- Job: drives the output wheel of a steering servo at 26:9, itself driven at 31:9.
- Datum: lower end on the axis, z up, mm. Fixed pin Ø1.5 right through.
- Output wheel: nylon, 26 teeth, module 0.6, 22.5°, tip Ø17, 10.8 away at +x, z 0–5.7. Its hub, Ø6.3, goes on upward.
- Driving pinion: nylon, 9 teeth, module 0.45, 25°, shift +0.35, tip Ø5.18, 9.1 away at −x, z 5.7–9.3.
- The pin's upper socket, Ø3.6, comes down to z 7.8. A brace beside it stays within 4.2 of the axis below z 9.6.
- The gear below ends at z −0.2 and may carry a gate stub up to Ø2.3 round the pin.
- 0.23 N·m at stall, 170 rpm, greased.
- −10 to 50 °C; 100,000 a year.

The output wheel fills the lower level, so the pinion points down and the 31-tooth wheel sits on top. Its 14.88 mm diameter clears the output's hub by 0.2 mm.

The pinion's 9 teeth carry at most 230 / 2.78 = 83 N at stall, with friction left out. Module 0.6, positive shift and fully round roots serve that, with 1.4 mm of material between root and bore over most of the length.

The wheel is 3.3 mm wide. A 9.2 mm recess cores it to a 1.6 mm web, so the moulding has no thick lump, and makes room for the pin's socket and its brace.

Glass-filled PBT runs against nylon on both sides. The 1.54 mm bore leaves 0.04 mm of play on the pin. A 3.2 mm countersink at the lower end takes this gear's own gate away, leads the pin in and clears the stub below.

The model, in CadQuery:

```python
"""Third gear. Its gate is countersunk away; the countersink leads the pin in, and takes the stub of gear 1's gate"""

from math import acos, cos, pi, radians, sin, tan
import cadquery as cq

INSIDE_R = 0.4
BOARD_T = 0.8
BOARD_Z = 3.15
MOTOR_L = 18
MOTOR_GAP = 0.15
BOARD_TOP = BOARD_Z + BOARD_T
MOTOR_Z = BOARD_TOP + MOTOR_GAP + MOTOR_L
STAGES = [
    (0.3, 10, 48, 20, 0.4, 3.84, 14.76, 0.09),
    (0.4, 8, 37, 22.5, 0.4, 4.28, 15.6, 0.07),
    (0.45, 9, 31, 25, 0.35, 5.18, 14.88, 0.05),
    (0.6, 9, 26, 22.5, 0.35, 6.95, 17, 0.05),
]
MOTOR_CENTRES, PIN_CENTRES, OUTPUT_CENTRES = 8.7, 9.1, 10.8  # from the centre pin
PINION_FOOT, WHEEL_FOOT = 0.25, 0.1  # in modules: how far the mate's tips reach into the round root
CENTRES = [MOTOR_CENTRES, PIN_CENTRES, PIN_CENTRES, OUTPUT_CENTRES]
RATIOS = [wheel / pinion for _, pinion, wheel, *_ in STAGES]  # 221 : 1 in all
GEAR_BORE = 1.54
END_PLAY = 0.1
THRUST_H, WHEEL_GAP = 0.2, 0.3  # the boss under gear 1, and the gap between wheels
WHEEL_T, WEB_T, RECESS_D = [1, 1.7, 3.3, 5.7], 1.6, 9.2  # face widths; the two thick wheels are cored to a web
DECK_T = 1
DECK_Z = MOTOR_Z + DECK_T
GEAR1_Z = DECK_Z + THRUST_H + END_PLAY
GEAR2_Z = GEAR1_Z + WHEEL_T[0] + WHEEL_GAP
GEAR3_Z = OUTPUT_Z = GEAR2_Z + WHEEL_T[1] + WHEEL_GAP
WHEEL3_Z = OUTPUT_Z + WHEEL_T[3] + WHEEL_GAP
GEAR3_SINK_D = 3.2


def polar(radius, angle):
    return radius * cos(angle), radius * sin(angle)


def involute(base_r, radius):
    """The angle through which an involute has turned at this radius."""
    roll = acos(min(base_r / radius, 1))
    return tan(roll) - roll


def gear_outline(teeth, base_r, half_base, foot_r, tip_r, tooth_at):
    """Involute teeth, 2 x half_base radians thick on the base circle; below foot_r one round joins flank to flank. One tooth points to tooth_at degrees."""
    step = 2 * pi / teeth
    flank = [(r, half_base - involute(base_r, r)) for r in (foot_r + (tip_r - foot_r) * (k / 6) ** 1.5 for k in range(7))]
    half_gap = step / 2 - flank[0][1]
    lean = half_gap + acos(min(base_r / foot_r, 1))
    root_r = foot_r * (cos(half_gap) - sin(half_gap) * (1 - sin(lean)) / cos(lean))
    outline = cq.Workplane("XY")
    for tooth in range(teeth):
        middle = radians(tooth_at) + tooth * step
        rise = [polar(r, middle - half) for r, half in flank]
        fall = [polar(r, middle + half) for r, half in reversed(flank)]
        outline = (
            outline.spline(rise)
            .threePointArc(polar(tip_r, middle), fall[0])
            .spline(fall)
            .threePointArc(polar(root_r, middle + step / 2), polar(foot_r, middle + step / 2 + half_gap))
        )
    return outline.close()


def pinion_base(stage):
    """The pinion's base radius, and half the angle of a tooth there."""
    module, teeth, _, angle, shift, *_ = STAGES[stage]
    alpha = radians(angle)
    return module * teeth / 2 * cos(alpha), (pi / 2 + 2 * shift * tan(alpha)) / teeth + tan(alpha) - alpha


def pinion_outline(stage, toward):
    """A tooth faces the wheel."""
    module, teeth, *_, tip_d, wheel_d, _ = STAGES[stage]
    return gear_outline(teeth, *pinion_base(stage), CENTRES[stage] - wheel_d / 2 + PINION_FOOT * module, tip_d / 2, toward)


def wheel_outline(stage, toward):
    """A gap faces the pinion. The teeth fill the pinion's gaps, less the backlash."""
    module, _, teeth, *_, pinion_d, tip_d, backlash = STAGES[stage]
    (pinion_r, pinion_half), ratio = pinion_base(stage), RATIOS[stage]
    base_r, pitch_r = pinion_r * ratio, CENTRES[stage] * ratio / (ratio + 1)
    half_base = pi / teeth + involute(base_r, pitch_r) * (1 + 1 / ratio) - pinion_half / ratio - backlash / (2 * pitch_r)
    return gear_outline(teeth, base_r, half_base, CENTRES[stage] - pinion_d / 2 + WHEEL_FOOT * module, tip_d / 2, toward + 180 / teeth)


def gate_sink(diameter):
    """A 90 degree countersink in a gear's bore, with its mouth at z = 0"""
    return cq.Workplane(obj=cq.Solid.makeCone(diameter / 2, GEAR_BORE / 2, (diameter - GEAR_BORE) / 2))


def gear_3_hollow():
    """The bore, and the recess that cores the wheel and lets the centre pin's socket reach down into it"""
    floor = WHEEL3_Z + WEB_T - GEAR3_Z
    recess = cq.Solid.makeCone(RECESS_D / 2 - 0.05, RECESS_D / 2, WHEEL_T[2] - WEB_T, cq.Vector(0, 0, floor))
    bore = cq.Workplane("XY").circle(GEAR_BORE / 2).extrude(floor)
    return cq.Workplane(obj=recess).faces("<Z").edges().fillet(2 * INSIDE_R).union(bore)


def gear_3_moulding():
    """High on the centre pin, wheel up; its pinion drives the output"""
    pinion = pinion_outline(3, 0).extrude(WHEEL3_Z - GEAR3_Z)
    wheel = wheel_outline(2, 180).extrude(WHEEL_T[2]).translate((0, 0, WHEEL3_Z - GEAR3_Z))
    return pinion.union(wheel).cut(gear_3_hollow())


result = gear_3_moulding().cut(gate_sink(GEAR3_SINK_D))
```
